- Takes the thrust of a 40 mm pneumatic bore out through a 7 mm slot to a load on top. 5,000 a year.
- Datum: bore axis and the part's middle. The barrel's top is at 27.5 mm.
- A sealing band 15.6 mm wide passes under the slot part at 11.9 to 17.2 mm; a steel strip 15 mm wide passes over it at 32.8 mm.
- Each end carries a bearing sleeve from 62 to 97 mm, 39.6 mm across, bored 16.1 mm for 9 mm and then 15.1 mm. An M8 boss, seated at 91.7 mm, keeps it on. Sleeves may wear 0.5 mm.
- Load: a 10 mm pin and M6 screws 70 mm apart, at 42.5 mm, or M6 screws on top at ±20 and ±65 mm.
- 1,005 N along the stroke at 42.5 mm, with 800 N down at 65 mm.
- Two switch magnets, 4 x 12 mm; guide pads peg in at ±15 and ±30 mm, height 25.5 mm.
- A 3 mm key on each sleeve, 4 mm long, enters the body's end 14 mm below the axis.
- A cover rests on the slide at 57.8 mm, with 13 mm holes round the top M6 screws. At each end a wiper 8 mm thick floats on a tongue at 43.5 mm, and an M3 screw in the tongue's end holds the cover.

The thrust must cross a 7 mm slot, and a screwed joint there would have almost no metal round it. So piston, web and slide are one 6061-T6 extrusion, milled at both ends and anodised.

The web is 4 mm thick and 88 mm long. Less four 2.5 mm holes for the guide pads' pegs, that gives 1,005/(4 × 78) = 3.2 MPa in shear. The weak places are the tunnels for the bands. The floor under the strip's tunnel is 4.2 mm thick at the web, and its cut ends are blended with R3. I estimate 120 MPa at the worst spot against a yield of 240 MPa, to be tested.

The body is 38.4 mm across, so the sleeves can wear 0.5 mm before it touches the bore. Journals of 16 and 15 mm carry each sleeve at both its ends.

The slide is 20 mm wide and 166 mm long. Four 12 mm bosses on top give the load a metal seat. The magnets lie in round-bottomed grooves in the flanks.

The part in build123d (millimetres):

```python
"""Piston. x = 0 is its middle; z = 0 is the barrel's underside, 36.5 below the bore axis."""

import math
from build123d import *

BORE = 40
STROKE = 600
LENGTH = 900
AXIS_Z = 36.5  # the bore axis, above the barrel's underside
CAP_L = 31
BORE_R = BORE / 2
LEAD_IN = 0.5
SPIGOT_L = 20
DISC_PROUD = 2
PISTON_END = (LENGTH - STROKE) / 2 - CAP_L - SPIGOT_L - DISC_PROUD
PISTON_CAP_L = 35
KEY_L = 4
KEY_R = 14
KEY_HOLE = 3.3
JOURNAL_D = (16, 15)
JOURNAL_LAND = 9
JOURNAL_FILLET = 1
JOURNAL_LEAD = 0.3
BODY_D, BODY_END = 38.4, PISTON_END - PISTON_CAP_L  # the skirts may wear 0.5 before it touches the bore
HOLLOW_R, HOLLOW_W, HOLLOW_ANGLES = 11.75, 4.5, (-55, 35)
STUD_D = 8
STUD_CORE = 6.8
STUD_THREAD = 18.5
STUD_RELIEF_D = 8.4
STUD_RELIEF_L = 2.5
WEB_T, WEB_END, WEB_FILLET, WEB_TOP = 4, 44, 5, 64.8
FLOOR_EDGE_Z = 65.5  # the slide's underside rises from the web to the sealing lips, and stays clear of the barrel on worn skirts
BAND_TUNNEL_W, BAND_TUNNEL_ROOF_W, BAND_TUNNEL_EAVES, BAND_TUNNEL_Z = 16.4, 8.8, (49.2, 51.6), (48.2, 54)
STRIP_TUNNEL_W, STRIP_TUNNEL_Z = 16, (69, 72)
RELIEF_R, RELIEF_Z, RELIEF_FILLET = 5, 70, 3  # opens the strip's tunnel downward beyond the web, and blends its floor into the walls
SENSOR_MAGNET_D, SENSOR_MAGNET_L = 4, 12  # rods with their poles along the stroke, so that a switch closes once as they pass
SENSOR_POCKET_Y, SENSOR_POCKET_W = 15, 4.2  # floor and width of the round-bottomed grooves that they lie in
SLIDE_W, SLIDE_END, SLIDE_Z = 20, 83, (66, 88)
RIDGE_W, RIDGE_TOP = 15.2, 94.3  # under the cover
MOUNT_BOSS_D, MOUNT_TOP = 12, 96.5  # four bosses come up through the cover, so that a load bears on metal
CROSS_HOLE_Z, COUPLER_D, CROSS_HOLE_X = 79, 10, 35  # a 10 mm hole for the coupler's pin, and two M6
TOP_HOLE_X, MOUNT_D, MOUNT_CORE, MOUNT_THREAD, MOUNT_DRILL = (-65, -20, 20, 65), 6, 5, 10, 13  # M6
TONGUE_W, TONGUE_END, TONGUE_Z = 8, 91.7, 80  # carries the wiper
JOURNAL_END = TONGUE_END  # both are faced in one cut
COVER_SCREW_D, COVER_SCREW_L, COVER_SCREW_HEAD, COVER_SCREW_SINK = 3, 6, 5.7, 1.5  # clamps on the tongue, and its head pegs the cover
PEG_Z = 62
PEG_HOLE = 2.5
PEG_X = (-56, -15, 30, 48)
LOW = (Align.CENTER, Align.CENTER, Align.MIN)
HIGH = (Align.CENTER, Align.CENTER, Align.MAX)


def slope(degrees):
    return math.tan(math.radians(degrees))


def both_sides(half):
    """A whole outline from its right half, which is listed from the bottom up."""
    return [*half, *[(-y, z) for y, z in reversed(half) if y]]


def area(y, z, radius=0):
    """A rectangle from y[0] to y[1] and z[0] to z[1]."""
    with BuildSketch() as sketch:
        with Locations((sum(y) / 2, sum(z) / 2)):
            RectangleRounded(y[1] - y[0], z[1] - z[0], radius) if radius else Rectangle(y[1] - y[0], z[1] - z[0])
    return sketch.sketch


def facing(origin, way):
    """A work plane on a face whose outward normal is way."""
    return Plane(origin=origin, z_dir=way)


def drilled(d, depth, point=140):
    """What a drill takes from a face at z = 0; depth is that of the full diameter."""
    tip = [(0, -depth - d / 2 / slope(point / 2))]
    with BuildPart() as hole:
        with BuildSketch(Plane.XZ):
            Polygon((0, 1), *tip, (d / 2, -depth), (d / 2, 1), align=None)
        revolve(axis=Axis.Z)
    return hole.part


def sunk(d):
    """A 90 degree countersink, d across at z = 0."""
    with BuildPart() as cone:
        with Locations((0, 0, -d / 2)):
            Cone(0, d / 2 + 0.5, d / 2 + 0.5, align=LOW)
    return cone.part


def piston_section():
    """Piston, web and slide are one extrusion, with a tunnel for each band."""
    (floor, roof), wide, narrow = BAND_TUNNEL_Z, BAND_TUNNEL_W / 2, BAND_TUNNEL_ROOF_W / 2
    with BuildSketch() as tunnel:
        Polygon(*both_sides([(wide, floor), (wide, BAND_TUNNEL_EAVES[0]), (narrow, BAND_TUNNEL_EAVES[1]), (narrow, roof)]), align=None)
        fillet(tunnel.vertices(), 0.5)
    with BuildSketch() as section:
        with Locations((0, AXIS_Z)):
            Circle(BODY_D / 2)
        add(area((-WEB_T / 2, WEB_T / 2), (AXIS_Z, SLIDE_Z[0])))
        Polygon(*both_sides([(WEB_T / 2, WEB_TOP), (STRIP_TUNNEL_W / 2, FLOOR_EDGE_Z), (STRIP_TUNNEL_W / 2, SLIDE_Z[0])]), align=None)
        add(area((-SLIDE_W / 2, SLIDE_W / 2), SLIDE_Z))
        add(area((-RIDGE_W / 2, RIDGE_W / 2), (SLIDE_Z[1], MOUNT_TOP)))
        fillet([v for v in section.vertices() if abs(abs(v.X) - WEB_T / 2) < 0.01 and v.Y < PEG_Z], WEB_FILLET)
        fillet([v for v in section.vertices() if abs(abs(v.X) - WEB_T / 2) < 0.01 and v.Y > PEG_Z or v.Y > RIDGE_TOP], 0.6)
        add(tunnel.sketch, mode=Mode.SUBTRACT)
        add(area((-STRIP_TUNNEL_W / 2, STRIP_TUNNEL_W / 2), STRIP_TUNNEL_Z, 0.8), mode=Mode.SUBTRACT)
        first, last = HOLLOW_ANGLES
        for start in (first, 180 - last):
            SlotArc(CenterArc((0, AXIS_Z), HOLLOW_R, start, last - first, mode=Mode.PRIVATE), HOLLOW_W, mode=Mode.SUBTRACT)
        with Locations((0, AXIS_Z)):
            Circle(STUD_CORE / 2, mode=Mode.SUBTRACT)
    return section.sketch


def journal():
    """Stands on the piston's end, at x = 0."""
    (root, tip), length = [d / 2 for d in JOURNAL_D], JOURNAL_END - BODY_END
    with BuildPart() as pin:
        with BuildSketch() as outline:
            Polygon((-1, 0), (length, 0), (length, tip - JOURNAL_LEAD), (length - JOURNAL_LEAD, tip), (JOURNAL_LAND, tip), (JOURNAL_LAND, root), (0, root), (0, BORE_R), (-1, BORE_R), align=None)
            fillet([v for v in outline.vertices() if abs(v.X) + abs(v.Y - root) < 0.01], JOURNAL_FILLET)
        revolve(axis=Axis.X)
    return pin.part


def piston_end_cut():
    """What is milled from the +x end of the extrusion: the piston keeps a journal, web and roof make way for the bands, the slide keeps a tongue."""
    far, wide, pin = TONGUE_END + 5, (-BODY_D, BODY_D), journal()
    with BuildPart() as relief:
        with BuildSketch(Plane.YZ.offset(WEB_END)):
            add(area((-STRIP_TUNNEL_W / 2, STRIP_TUNNEL_W / 2), (BAND_TUNNEL_Z[1], RELIEF_Z + RELIEF_R), RELIEF_R))
        extrude(amount=far - WEB_END)
        fillet(relief.edges().group_by(Axis.X)[0], RELIEF_FILLET)
    with BuildPart() as cut:
        with BuildSketch(Plane.XZ):
            add(area((BODY_END, far), (0, SLIDE_Z[0])))
        extrude(amount=BODY_D, both=True)
        with Locations((BODY_END, 0, AXIS_Z)):
            add(pin, mode=Mode.SUBTRACT)
        with BuildSketch(Plane.XZ):
            add(area((WEB_END, far), (BAND_TUNNEL_Z[0], SLIDE_Z[0]), RELIEF_FILLET))
        extrude(amount=BODY_D, both=True)
        add(relief.part)
        with BuildSketch(Plane.YZ.offset(SLIDE_END)):
            add(area(wide, (BAND_TUNNEL_Z[1], MOUNT_TOP + 1)))
            with Locations((0, TONGUE_Z)):
                Rectangle(TONGUE_W, TONGUE_W, mode=Mode.SUBTRACT)
        extrude(amount=far - SLIDE_END)
        with Locations(facing((JOURNAL_END, 0, AXIS_Z), (1, 0, 0))):
            Cylinder(STUD_D / 2, STUD_THREAD, align=HIGH)
            Cylinder(STUD_RELIEF_D / 2, STUD_RELIEF_L, align=HIGH)
            add(sunk(STUD_D + 2 * LEAD_IN))
        with Locations(facing((BODY_END, 0, AXIS_Z - KEY_R), (1, 0, 0))):
            add(drilled(KEY_HOLE, KEY_L + 1))
        with Locations(facing((TONGUE_END, 0, TONGUE_Z), (1, 0, 0))):
            Cylinder(COVER_SCREW_HEAD / 2, COVER_SCREW_SINK, align=HIGH)
            Cylinder(COVER_SCREW_D / 2, COVER_SCREW_SINK + COVER_SCREW_L + 1, align=HIGH)
            add(drilled(COVER_SCREW_D - 0.5, COVER_SCREW_SINK + COVER_SCREW_L + 2.5))
    return cut.part


def web_holes():
    return sorted(side * x for x in PEG_X if abs(x) < WEB_END for side in (-1, 1))


def magnet_pocket():
    """The room of a sensing magnet in the piston's -y flank."""
    with BuildPart() as pocket:
        with BuildSketch(Plane.XZ.offset(SENSOR_POCKET_Y)):
            with Locations((0, AXIS_Z)):
                SlotCenterToCenter(SENSOR_MAGNET_L, SENSOR_POCKET_W)
        extrude(amount=BORE_R - SENSOR_POCKET_Y)
        fillet(pocket.edges().group_by(Axis.Y)[-1], SENSOR_MAGNET_D / 2)
    return pocket.part


end_cut, pocket = piston_end_cut(), magnet_pocket()
with BuildPart() as piston:
    extrude(Plane.YZ * piston_section(), amount=TONGUE_END, both=True)
    with Locations(Rot(0, 0, 0), Rot(0, 0, 180)):
        add(end_cut, mode=Mode.SUBTRACT)
        add(pocket, mode=Mode.SUBTRACT)
    with BuildSketch(Plane.XZ):
        with Locations((0, CROSS_HOLE_Z)):
            Circle(COUPLER_D / 2)
        with Locations((-CROSS_HOLE_X, CROSS_HOLE_Z), (CROSS_HOLE_X, CROSS_HOLE_Z)):
            Circle(MOUNT_D / 2)
        with Locations(*[(x, PEG_Z) for x in web_holes()]):
            Circle(PEG_HOLE / 2)
    extrude(amount=SLIDE_W, both=True, mode=Mode.SUBTRACT)
    for side in (-1, 1):
        for x, d in ((0, COUPLER_D), (-CROSS_HOLE_X, MOUNT_D), (CROSS_HOLE_X, MOUNT_D)):
            with Locations(facing((x, side * SLIDE_W / 2, CROSS_HOLE_Z), (0, side, 0))):
                add(sunk(d + 2 * LEAD_IN), mode=Mode.SUBTRACT)
    with BuildSketch(Plane.XY.offset(RIDGE_TOP)):
        Rectangle(2 * TONGUE_END, SLIDE_W)
        with Locations(*[(x, 0) for x in TOP_HOLE_X]):
            Circle(MOUNT_BOSS_D / 2, mode=Mode.SUBTRACT)
    extrude(amount=MOUNT_TOP - RIDGE_TOP, mode=Mode.SUBTRACT)
    with Locations(*[(x, 0, MOUNT_TOP) for x in TOP_HOLE_X]):
        Cylinder(MOUNT_D / 2, MOUNT_THREAD, align=HIGH, mode=Mode.SUBTRACT)
        add(drilled(MOUNT_CORE, MOUNT_DRILL), mode=Mode.SUBTRACT)
        add(sunk(MOUNT_D + 2 * LEAD_IN), mode=Mode.SUBTRACT)

result = piston.part
```
